Front end of a uterine manipulator's rod: it enters the uterus, holds in the cervical canal when the rod is turned clockwise, and stops against the cervix.

Datum is the front end of the rod, an aluminium tube with an anodised bore of 9.96 ±0.1 mm. A Ø2.5 spring pin crosses the tube 24 mm behind the datum.

A sleeve of Ø17 slides up the tube to the datum and must be stopped there. It carries a cup with a Ø17.4 bore, which must never come off over your piece, and Ø31 of room inside.

The tip must reach at least 70 mm past the cervix stop, and lie within 100 mm of the datum. It takes 22 N in any direction, and a 500 g uterus hangs on the piece. A straight Ø3 × 104 spring-steel wire is available to stiffen it, and must not be able to escape. Tissue contact; ten a year.

A tapering screw with a smooth probe in front is awkward to machine. PA12 powder, printed lying down, puts the bending along the layers; smoothing closes the surface against tissue.

The probe is Ø5 and 52 mm long. Nylon alone would see 22 × 52 / 12.3 mm³ = 93 MPa at its root, about twice its strength. So a Ø3.2 hole takes the wire, from the rear to 6 mm short of the tip. The cross pin keeps it in. Printing alone wouldn't do for this hole: 0.25 mm undersize it is only Ø2.95, and powder stays in a blind hole 112 mm deep. So it is cleared by hand with a long Ø3.2 drill before smoothing, which gives the wire 0.2 mm of play. The drill goes in 112 mm at its full diameter, so that the wire seats clear of the cross pin; its point goes 1 mm further and leaves 5 mm of nylon at the tip.

The cone grows from Ø5.8 to Ø8.4 over 24 mm, with six right-hand turns of a round ridge at 3.5 mm pitch. Both ends of the ridge sink into the core.

The shoulder is Ø20, which the cup's bore cannot pass. Its front flares over 6 mm and its edges are rounded, and the tip stands 80 mm ahead of it. The Ø9.6 × 30 tang, even 0.25 mm oversize, still goes into the tube.

CAD program (build123d, mm):

```python
"""Cone. X runs from the tip to the rear, with 0 at the probe's root; the datum, the tube's front end, is at X = 36."""

import math
from build123d import *

INSERTION = 220
LEAD_IN = 0.5
DOWEL_D = 2.5
PROBE_D, PROBE_L, PROBE_END_R = 5, 52, 1.8
CONE_L, CONE_FRONT_D, CONE_REAR_D = 24, 5.8, 8.4
RIDGE_D, RIDGE_PITCH, RIDGE_TURNS, RIDGE_START = 2.3, 3.5, 6, 2.2
SHOULDER_D, SHOULDER_X, SHOULDER_L, SHOULDER_RIM = 20, 28, 6, 2  # stops against the cervix; wider than the cup's bore, so the cup can't stay behind
SHOULDER_EDGE_R = 0.8
TANG_D, TANG_L, CROSS_PIN_X = 9.6, 30, 24  # even at its largest, the tang is pushed home in the tube by hand, and pinned without adhesive
CORE_HOLE_D = 3.2  # drilled to size after printing, which also clears the powder
CORE_TO_TIP = 6
COVER_NOSE = 75
CONE_X = -COVER_NOSE - INSERTION
SPINE_X = CONE_X + SHOULDER_X + SHOULDER_L + SHOULDER_RIM


def polar(r, angle):
    return r * math.cos(math.radians(angle)), r * math.sin(math.radians(angle))


def across(y):
    """The plane across the tool at y: sketches have the tool's X and Z, and grow toward -Y."""
    return Plane.XZ.offset(-y)


def rod(plane, d, length, at=(0, 0), lead_in=0):
    """A round bar, or the room of a hole, from a plane along its normal."""
    with BuildPart() as bar:
        with BuildSketch(plane):
            with Locations(at):
                Circle(d / 2)
        extrude(amount=length)
        if lead_in:
            chamfer(bar.edges().filter_by(GeomType.CIRCLE), lead_in)
    return bar.part


def turned(outline, axis=Axis.Z):
    """A solid of revolution: (radius, z) about Z, or (x, radius) about X."""
    with BuildPart() as piece:
        with BuildSketch(Plane.XZ):
            Polygon(*outline, align=None)
        revolve(axis=axis)
    return piece.part


def ring_edges(part, radius):
    return part.edges().filter_by(GeomType.CIRCLE).filter_by(lambda e: abs(e.radius - radius) < 1e-3)


stem, taper = SPINE_X - CONE_X, (CONE_REAR_D - CONE_FRONT_D) / 2 / CONE_L
end = stem + TANG_L
with BuildPart() as cone:
    add(turned([(-PROBE_L, 0), (-PROBE_L, PROBE_D / 2), (0, PROBE_D / 2), (0, CONE_FRONT_D / 2), (CONE_L, CONE_REAR_D / 2), (SHOULDER_X, CONE_REAR_D / 2),
                (SHOULDER_X + SHOULDER_L, SHOULDER_D / 2), (stem, SHOULDER_D / 2), (stem, TANG_D / 2),
                (end - LEAD_IN, TANG_D / 2), (end, TANG_D / 2 - LEAD_IN), (end, 0)], Axis.X))
    fillet(ring_edges(cone, PROBE_D / 2).sort_by(Axis.X)[0], PROBE_END_R)
    fillet(ring_edges(cone, SHOULDER_D / 2), SHOULDER_EDGE_R)
    # Right-hand ridge that screws into the cervical canal; both ends run out into the core
    steps, points = 24, []
    for k in range(RIDGE_TURNS * steps + 1):
        x = RIDGE_START + RIDGE_PITCH * k / steps
        sunk = max(0, 1 - min(k, RIDGE_TURNS * steps - k) / (steps / 6)) ** 2 * RIDGE_D * 0.6
        y, z = polar(CONE_FRONT_D / 2 + taper * x - sunk, 360 * k / steps)
        points.append((x, y, z))
    with BuildLine() as spiral:
        Spline(*points)
    with BuildSketch(Plane(spiral.line @ 0, z_dir=spiral.line % 0)):
        Circle(RIDGE_D / 2)
    sweep(path=spiral.line, is_frenet=True)
    add(rod(Plane.YZ.offset(end), CORE_HOLE_D, CORE_TO_TIP - PROBE_L - end), mode=Mode.SUBTRACT)
    add(rod(across(TANG_D), DOWEL_D, 2 * TANG_D, at=(stem + CROSS_PIN_X, 0)), mode=Mode.SUBTRACT)

result = cone.part
```
